The rear end of a 50 mm wide servo motor needs a cover that houses the encoder and carries two cable receptacles side by side on top.

The body's corners are cut 9 mm, with flutes 10 mm across on a 63 circle for the heads and driver of four M5 mounting screws.

From the joint face rearward:
- Shield pilot 43.46 mm across, 4 long, with an O-ring. M2.5 threads on a 51 circle at 33, 147, 213 and 327 degrees (from the right, seen from the rear). A 2 mm dowel stands out 3 mm at 45 degrees on a 49.2 circle.
- Encoder 28.5 mm across, 41 over its ears, up to 15.2 with its plug. Its leads and those of motor, brake and thermistor circle it, 40 mm across and up to 25 deep.
- Receptacles: feet 25 mm square, M2.5 screws on a 19.8 square, face seal 20 to 22 mm, lead passage 14 mm. Plug axes lie 27.5 mm above the feet's undersides, with 28 mm nuts that must not touch. A silicone bush 12 mm across and 7.5 long wedges in each lead port.
- Protective earth: the motor runs on 320 V, so the metal cover must be earthed. The path runs from the shield's bare joint face through the cover to the feet's bare undersides.

End within 46 mm. IP64; the cover must come off for service. 2,000 a year.

A deep hollow with a sloping top is slow to mill from solid, so the cover is die cast in A380. One slide forms the roof and its ports. Register and receptacle seats are milled because they seal, and the joint face so that the cover sits square. Joint face and seats stay free of paint, since the protective earth passes through them.

On a flat roof, 28 mm nuts would need the feet about 29 mm apart, and they would overhang the 50 mm body by 2 mm a side. Each seat falls 4 degrees outward instead. With foot centres 12.7 mm from the middle, the plug axes then stand 29.2 mm apart.

Behind the register, the room is 42.2 mm across and narrows with 2 degrees of draft, which still clears the leads at 25 mm. The rear wall is 2.5 mm and the whole 29 mm long. Foot threads above the room are blind, so they can't leak; the outer ones open into side pockets, which also take the cover screws' heads and even out the walls.

Two notches 1.2 mm high at the joint take a lever.

The lower corners carry the body's flutes on. The upper ones are filled to bear the feet, so the upper two mounting screws take a ball-end driver at 4 degrees or an L-key.

The part in CadQuery (millimetres):

```python
"""Rear cover. z runs rearward from the joint face, y points up; COVER_Y and CONNECTOR_Y count from the motor's mounting face."""

from math import cos, radians, sin, tan
import cadquery as cq

FLANGE_EDGE = 0.4
MOUNT_PCD = 63
MOUNT_ANGLES = (225, 315)
SCREW_PCD = 51
EDGE, LEAD_IN = 0.3, 0.5
PITCH = {2.5: 0.45, 3: 0.5, 4: 0.7}
CLEARANCE = {2.5: 2.9, 3: 3.4, 4: 4.3}
DRILL_POINT, DRILL_PAST = 140, 1.6  # point angle; pitches drilled past a thread
BODY_W, BODY_CORNER, BODY_BLEND = 50, 9, 2
FLUTE_D, FLUTE_BLEND = 10, 1  # takes an ISO 7089 washer M5
SMALL_REGISTER = 43.5
PILOT_L = 4
DOWEL_SLIP = 2.1
DOWEL_PCD = 49.2
DOWEL_ANGLE = 45
DOWEL_IN = 3
DOWEL_ROOM = DOWEL_IN + 0.5
DRAFT = 1
COVER_Y = 109
SHIELD_ANGLES = (57, 123, 237, 303)
COVER_L, EAVES, ROOF_ANGLE = 29, 26, 4
RIDGE = EAVES + BODY_W / 2 * tan(radians(ROOF_ANGLE))
COVER_WALL, COVER_ROOM_D, COVER_BLEND, CORE_DRAFT = 2.5, 42.5, 1.5, 2
COVER_ANGLES, COVER_SEAT, POCKET_R, POCKET_TOP = (33, 147, 213, 327), 4.5, 2.7, 20.8
REGISTER_L = PILOT_L + EDGE
CORING_D, CORING_L, PIN_DRAFT = 4.6, 8, 3
PORT_D, PORT_X, PORT_FLOOR = 12.5, 10.5, 12
PRY_PCD, PRY_ANGLES, PRY_W, PRY_H = 60.4, (0, 180), 14, 1.2  # two notches outside the seal, to lever the cover off
CONNECTOR_Y, CONNECTOR_X = 125, 12.7
FOOT_HOLES = 19.8
FOOT_THREAD, EAVES_THREAD = 4.7, 7.2


def polar(pcd, angle):
    return (pcd / 2 * cos(radians(angle)), pcd / 2 * sin(radians(angle)))


def pattern(pcd, angles):
    return [polar(pcd, angle) for angle in angles]


SHIELD_SCREWS = pattern(SCREW_PCD, SHIELD_ANGLES)
COVER_SCREWS = pattern(SCREW_PCD, COVER_ANGLES)
DOWEL = polar(DOWEL_PCD, DOWEL_ANGLE)
FOOT_SCREWS = [(x * FOOT_HOLES / 2, y * FOOT_HOLES / 2) for x in (-1, 1) for y in (-1, 1)]


def round_piece(points):
    """A round piece about z, from the (diameter, z) corners of its half section."""
    return cq.Workplane("XZ").polyline([(d / 2, z) for d, z in points]).close().revolve(360, (0, 0), (0, 1))


def point_length(d):
    return d / 2 / tan(radians(DRILL_POINT / 2))


def blind_hole(d, depth):
    """A drilled hole that runs from the origin toward -z."""
    return round_piece([(0, 0), (d, 0), (d, -depth), (0, -depth - point_length(d))])


def tapped_hole(d, depth):
    """A blind thread with its core hole, from the origin toward -z."""
    core, drilled = d - PITCH[d], depth + DRILL_PAST * PITCH[d]
    return round_piece([(0, 0), (d, 0), (d, -depth), (core, -depth), (core, -drilled),
                        (0, -drilled - point_length(core))])


def body_outline():
    """The outline of housing and shield, carried straight up past the roof."""
    side, top = BODY_W / 2, RIDGE + 2 * COVER_WALL
    flat = side - BODY_CORNER
    flutes = [cq.Location((*polar(MOUNT_PCD, angle), 0), (0, 0, 1), angle) for angle in MOUNT_ANGLES]
    return (
        cq.Sketch()
        .polygon([(-flat, -side), (flat, -side), (side, -flat), (side, top),
                  (-side, top), (-side, -flat), (-flat, -side)])
        .vertices(cq.selectors.BoxSelector((-BODY_W, -BODY_W, -1), (BODY_W, 0, 1)))
        .fillet(BODY_BLEND)
        .reset()
        .push(flutes)
        .circle(FLUTE_D / 2, mode="s")
        .reset()
        # The lips of the flutes
        .vertices(cq.selectors.BoxSelector((-side + 1, -side + 1, -1), (side - 1, -flat - 1, 1)))
        .fillet(FLUTE_BLEND)
        .reset()
    )


def connector_seat(side):
    """The middle of a roof face of the cover: z stands square on it, y points to the rear."""
    return (
        cq.Location((0, RIDGE, CONNECTOR_Y - COVER_Y), (0, 0, 1), -side * ROOF_ANGLE)
        * cq.Location((side * CONNECTOR_X, 0, 0), (1, 0, 0), -90)
        * cq.Location((0, 0, 0), (0, 0, 1), 180)
    )


def cover_room():
    """The encoder's room and two corings under the roof, as the die's core forms them."""
    room = (
        cq.Workplane("XY")
        .circle(COVER_ROOM_D / 2)
        .extrude(COVER_L - COVER_WALL, taper=CORE_DRAFT)
        .faces(">Z").edges().fillet(COVER_BLEND)
    )
    corings = (
        cq.Workplane("XY")
        .pushPoints(SHIELD_SCREWS[:2])
        .circle(CORING_D / 2)
        .extrude(CORING_L, taper=PIN_DRAFT)
        .faces(">Z").edges().fillet(COVER_BLEND)
    )
    return room.union(corings)


def cover_ports():
    """The two lead ports in the roof, as the die's slide forms them."""
    top = RIDGE + 1
    return (
        cq.Workplane("XZ", origin=(0, top, 0))
        .pushPoints([(side * PORT_X, CONNECTOR_Y - COVER_Y) for side in (1, -1)])
        .circle(PORT_D / 2)
        .extrude(top - PORT_FLOOR, taper=PIN_DRAFT)
    )


def above_roof():
    """All that lies above the two connector seats."""
    fall = BODY_W * tan(radians(ROOF_ANGLE))
    return (
        cq.Workplane("XY")
        .polyline([(-BODY_W, RIDGE - fall), (0, RIDGE), (BODY_W, RIDGE - fall), (BODY_W, BODY_W), (-BODY_W, BODY_W)])
        .close()
        .extrude(2 * COVER_L, both=True)
    )


def side_pocket(low, high):
    """A pocket on the +x side, between two heights at its floor; it widens to the rear."""
    inner = COVER_SCREWS[0][0] - POCKET_R
    outline = cq.Sketch().rect(BODY_W / 2, high - low).vertices().fillet(POCKET_R).reset()
    return (
        cq.Workplane("XY", origin=(inner + BODY_W / 4, (low + high) / 2, COVER_SEAT))
        .placeSketch(outline)
        .extrude(COVER_L - COVER_SEAT, taper=-CORE_DRAFT)
    )


def cover_block():
    """The outside of the cover."""
    screw_y = COVER_SCREWS[0][1]
    casting = (
        cq.Workplane("XY")
        .placeSketch(body_outline())
        .extrude(COVER_L, taper=DRAFT)
        .faces(">Z").edges().fillet(FLANGE_EDGE)
    )
    # Side pockets take the screw heads and keep the walls even
    pockets = side_pocket(screw_y - POCKET_R, POCKET_TOP).union(
        side_pocket(POCKET_R - screw_y - BODY_W / 2, POCKET_R - screw_y)
    )
    return casting.cut(pockets).cut(pockets.mirror("YZ")).cut(above_roof())


register = round_piece([(0, 0), (SMALL_REGISTER + 2 * LEAD_IN, 0), (SMALL_REGISTER, LEAD_IN),
                        (SMALL_REGISTER, REGISTER_L), (0, REGISTER_L)])
screw_holes = cq.Workplane("XY").pushPoints(COVER_SCREWS).circle(CLEARANCE[2.5] / 2).extrude(COVER_L)
# Round-ended notches that run outward from a pitch circle
notches = (
    cq.Workplane("XY")
    .pushPoints(pattern(PRY_PCD + 2 * PRY_W, PRY_ANGLES))
    .slot2D(3 * PRY_W, PRY_W)
    .extrude(PRY_H)
)
dowel = blind_hole(DOWEL_SLIP, DOWEL_ROOM).rotate((0, 0, 0), (1, 0, 0), 180).translate((*DOWEL, 0))
ridge_thread, eaves_thread = tapped_hole(2.5, FOOT_THREAD), blind_hole(2.5, EAVES_THREAD)

cover = (
    cover_block()
    .cut(cover_room())
    .cut(cover_ports())
    .cut(register)
    .cut(screw_holes)
    .cut(notches)
    .cut(dowel)
)
# Threads over the sealed room are blind; those in the eaves open into the side pockets
for side in (1, -1):
    for x, y in FOOT_SCREWS:
        thread = ridge_thread if x * side > 0 else eaves_thread
        cover = cover.cut(cq.Workplane(obj=thread.val().moved(connector_seat(side) * cq.Location((x, y, 0)))))

result = cover
```
